- Joins an electrolyzer's water manifold to a port plate too thin for its screw rows, and carries the water across.
- Datum: on the port plate's edge face, midway between its two ports; x along the face, y outward, z up.
- Port plate: titanium, 38 mm high (z = ±19), with 24 mm ports at x = ±38.5 and M10 threads, 19 mm deep, at x = ±100 and ±125, all at z = 0.
- Directly above it lies a second plate, flush only within tolerance.
- Manifold: flat face at y = 15 mm, from x = −140 to 70 and z = ±30, with the same two ports. Ten M8 screws at x = −125, ±61.5 and ±15.5, z = ±21.5, reach 12.5 mm past that face.
- An O-ring, 28 × 2.5 mm, seals each port joint; both neighbours are plain there.
- Deionised water at 3 bar, up to 80 °C, must stay clean; it pushes the joint apart with about 540 N.
- 200 needed yearly.

The manifold's screws sit at z = ±21.5, outside a port plate that ends at ±19. A plate of 284 × 62 × 15 mm gives them metal to hold in and covers the manifold's whole face. It is milled from 316L, which doesn't foul hot deionised water.

Three M10 screws hold it to the port plate. Those at x = −125 and −100 lie under the manifold, so their heads sink into 10.5 mm counterbores, with 4.5 mm of plate left beneath. The one at x = 125 lies beyond the manifold and needs no counterbore.

The M8 threads go right through, and the screws fill 12.5 mm of them. Two more at x = 125 are spare.

All ring grooves are in this part, one round each port on both faces. They are 1.9 mm deep and squeeze the 2.5 mm cord by 24%.

Above and below the 38 mm band, the back is cut 1 mm lower. Otherwise a slightly proud upper plate could hold it off the port plate.

CAD program (build123d, mm):

```python
"""Side plate. It adapts the manifold to the thinner port plate, which it meets at y = 0.
Outward is -y here, not +y as in the brief: the manifold's face is at y = -15."""

from build123d import *

M8 = (8, 1.25)
ROD_PITCH_X = 77
PORT_PLATE_T = 38
PORT_D = 24
PORT_XS = (-ROD_PITCH_X / 2, ROD_PITCH_X / 2)
SIDE_L, SIDE_H, SIDE_T, SIDE_CORNER = 284, 62, 15, 10
SIDE_RELIEF = 1  # its back stands clear of the top plate, and seats on the port plate alone
SIDE_SCREW_X = 125
SIDE_SCREW_HOLE = 11
SUNK_SCREW_XS = (-SIDE_SCREW_X, -100)
SUNK_BORE = 18
SUNK_DEPTH = 10.5
PORT_RING_ID, PORT_CORD, PORT_GROOVE_W, PORT_GROOVE_DEPTH = 28, 2.5, 3.3, 1.9
SCREW_ROW = 21.5
SCREW_COLUMNS = sorted(side * x for x in (15.5, 61.5, SIDE_SCREW_X) for side in (-1, 1))  # the last is spare
SIDE_TAPS = [(x, side * SCREW_ROW) for x in SCREW_COLUMNS for side in (-1, 1)]


def side_plate_outline():
    with BuildSketch() as outline:
        RectangleRounded(SIDE_L, SIDE_H, SIDE_CORNER)
    return outline.sketch


outside = Plane.XZ.offset(SIDE_T)
groove = (PORT_RING_ID + PORT_CORD) / 2
with BuildPart() as plate:
    extrude(Plane.XZ * side_plate_outline(), SIDE_T)
    with BuildSketch(Plane.XZ):
        Rectangle(SIDE_L, SIDE_H)
        Rectangle(SIDE_L, PORT_PLATE_T, mode=Mode.SUBTRACT)
    extrude(amount=SIDE_RELIEF, mode=Mode.SUBTRACT)
    with Locations(outside):
        with Locations([(x, 0) for x in PORT_XS]):
            Hole(PORT_D / 2)
        with Locations(SIDE_TAPS):
            Hole(M8[0] / 2)
        with Locations((SIDE_SCREW_X, 0)):
            Hole(SIDE_SCREW_HOLE / 2)
        with Locations([(x, 0) for x in SUNK_SCREW_XS]):
            CounterBoreHole(SIDE_SCREW_HOLE / 2, SUNK_BORE / 2, SUNK_DEPTH)
    with BuildSketch(Plane.XZ, outside.offset(-PORT_GROOVE_DEPTH)):
        with Locations([(x, 0) for x in PORT_XS]):
            Circle(groove + PORT_GROOVE_W / 2)
            Circle(groove - PORT_GROOVE_W / 2, mode=Mode.SUBTRACT)
    extrude(amount=PORT_GROOVE_DEPTH, mode=Mode.SUBTRACT)

result = plate.part
```
